An actuator rocks a clutch shaft on a sprayer, and this lever links the two. The shaft is 20 mm thick; at its end two flats, 14 mm apart and 9 mm long, finish at a shoulder, and an M12 nut with a 24 mm washer follows. The actuator pushes on a swivel whose 10 mm journal, 10.3 mm long, turns in the lever 110 mm from the shaft, in a direction 15 degrees off the flats. The push is 174 N in use and 500 N in a stall, nearly square to the lever and 11 mm in front of its face. A deck lies 32 mm below the shaft's axis. It works outdoors in spray and dust, and 400 are made a year.

Thickness comes from the two neighbours. At 10 mm the lever is 1 mm longer than the flats, so the nut clamps it against the shoulder, and 0.3 mm shorter than the journal, so the swivel stays free.

It is laser cut from S235 and zinc plated. The shaft's hole is cut to shape with 0.3 mm of play, 20.3 mm round and 14.3 mm across the flats, so the lever fits at its angle without a key. The swivel's hole is drilled and reamed to 10 mm, since it is a bearing.

The outline tapers from 37 mm at the shaft to 26 mm at the swivel, as the bending does. In a stall the shaft end carries 53 N m of bending in the lever's plane and 8 N m of twist, because the push acts 16 mm off its middle. Together they make about 40 MPa at the hole.

The part in FreeCAD (millimetres):

```python
"""Clutch lever."""

import math
import FreeCAD as App
import Part
from FreeCAD import Vector

PLAY = 0.3  # of the shaft in its hole, both sides together
PIVOT_D = 10
LEVER_L = 110
LEVER_ANGLE = 105
LEVER_T = 10
CLUTCH_D = 20
CLUTCH_FLATS = 14


def polar(r, angle):
    return Vector(r * math.cos(math.radians(angle)), r * math.sin(math.radians(angle)), 0)


def corners(points):
    """Each corner as (start, middle of its arc, end). The third number rounds it."""
    spots, out = [Vector(x, y, 0) for x, y, _ in points], []
    for k, (_, _, size) in enumerate(points):
        here = spots[k]
        u = (spots[k - 1] - here).normalize()
        v = (spots[(k + 1) % len(spots)] - here).normalize()
        half = u.getAngle(v) / 2
        leg = size / math.tan(half)
        out.append((here + u * leg, here + (u + v).normalize() * (size / math.sin(half) - size), here + v * leg))
    return out


def outline(points):
    """A flat face through corner points."""
    ends, edges = corners(points), []
    for (start, middle, end), following in zip(ends, ends[1:] + ends[:1]):
        edges.append(Part.Arc(start, middle, end).toShape())
        edges.append(Part.LineSegment(end, following[0]).toShape())
    return Part.Face(Part.Wire(edges))


length = LEVER_L
angle = LEVER_ANGLE
hole = PIVOT_D

profile = outline([(-19, -19.5, 18), (length + 13, -12.5, 12), (length + 13, 12.5, 12), (-19, 19.5, 18)])
lever = profile.extrude(Vector(0, 0, LEVER_T))
lever.rotate(Vector(0, 0, 0), Vector(0, 0, 1), angle)

pivot = Part.makeCylinder(hole / 2, LEVER_T, polar(length, angle))

flats = CLUTCH_FLATS + PLAY
shaft = Part.makeCylinder((CLUTCH_D + PLAY) / 2, LEVER_T)
shaft = shaft.common(Part.makeBox(flats, 2 * CLUTCH_D, LEVER_T, Vector(-flats / 2, -CLUTCH_D, 0)))

result = lever.cut(pivot).cut(shaft)
Part.show(result)
```
